A louvred air outlet is wanted for the tail of an excavator model's engine cover. It is for looks only, but an antenna is planted through it.

Datum: the house's turning axis, aft positive; heights from the desk.

- The opening in the cover is 13.8 mm wide at 69.2 mm height and widens evenly to 23.6 mm at about 87 mm. Its lower corners are rounded.
- The seat's floor is level at 85 mm height, from 22 to 28 mm aft. It then slopes down to 34.5 mm aft at 67 mm height.
- The cover's tail surface round the opening lies about 37 mm aft at 70 mm height and 34.5 mm at 78.5 mm. The roof's channel is at 86 mm.
- The antenna's 2 mm peg passes down through the grille 25 mm aft, into a boss in the cover that takes its load.
- Indoor display. 25 a year.

The opening fixes the outline, so the choices are how the grille meets the cover and how the louvres are formed. It stands 0.3 mm proud of roof and tail. A flush joint between two painted pieces would show every small error; a deliberate step hides it. The top edge is rounded by 1.5 mm.

It is printed in resin with the louvres upward, so supports do not mark them, and painted grey before it is glued in. A separate piece also gives a clean colour edge.

Six louvres at 2.2 mm pitch are each 1.1 mm high and grow from 12.5 to 18.5 mm wide as the opening widens. They are only about 0.8 mm deep. The body behind them is about 3 mm thick, so nothing shows through and no thin slats are left to break.

The top plate is 1.3 mm thick with a drilled 2.1 mm hole for the antenna's peg. The boss beneath takes the load.

The model, in CadQuery:

```python
"""Grille."""

import cadquery as cq

BASE = (True, True, False)
SEAM = 0.1
DECK_Z = 52
CHANNEL_Z = 86
ANTENNA_X = 25
GRILLE_Z, GRILLE_T, LOUVRES, LOUVRE_Z, LOUVRE_PITCH = CHANNEL_Z + 0.3, 1.3, 6, 72.5, 2.2
MAST_PEG = 2


def drum(x, y, *profile):
    """A barrel-shaped body about an upright axis, through points (radius, z)."""
    return (
        cq.Workplane("XZ")
        .moveTo(0, profile[0][1])
        .lineTo(*profile[0])
        .spline(profile[1:], includeCurrent=True)
        .lineTo(0, profile[-1][1])
        .close()
        .revolve(360, (0, 0), (0, 1))
        .rotate((0, 0, 0), (0, 0, 1), 180 if x < 0 else 0)
        .translate((x, y, 0))
    )


def tail(grow=0):
    return drum(grow - 6, 0, (44.5, DECK_Z), (44.3, 62), (43, 70), (40.5, 78.5), (35.3, 90))


def grille_seat():
    front = (
        cq.Workplane("YZ")
        .polyline([(-6.8, 69.3), (6.8, 69.3), (11.7, CHANNEL_Z + 1), (-11.7, CHANNEL_Z + 1)])
        .close()
        .extrude(45)
        .edges("|X and <Z")
        .fillet(4)
    )
    side = (
        cq.Workplane("XZ")
        .polyline([(22, GRILLE_Z - GRILLE_T), (28, GRILLE_Z - GRILLE_T), (34.5, 67), (45, 67), (45, 90), (22, 90)])
        .close()
        .extrude(15, both=True)
    )
    return front.intersect(side)


grille = (
    tail(0.3)
    .cut(cq.Workplane("XY", origin=(0, 0, GRILLE_Z)).box(100, 100, 10, centered=BASE))
    .edges(">Z")
    .fillet(1.5)
    .intersect(grille_seat())
)

# louvres
core = tail(-0.5)
for k in range(LOUVRES):
    louvre = (
        cq.Workplane("YZ")
        .center(0, LOUVRE_Z + LOUVRE_PITCH * k)
        .slot2D(12.5 + 1.2 * k, 1.1)
        .extrude(45)
    )
    grille = grille.cut(louvre.cut(core))

peg_hole = (
    cq.Workplane("XY", origin=(ANTENNA_X, 0, GRILLE_Z - GRILLE_T))
    .circle((MAST_PEG + SEAM) / 2)
    .extrude(GRILLE_T)
)

result = grille.cut(peg_hole)
```
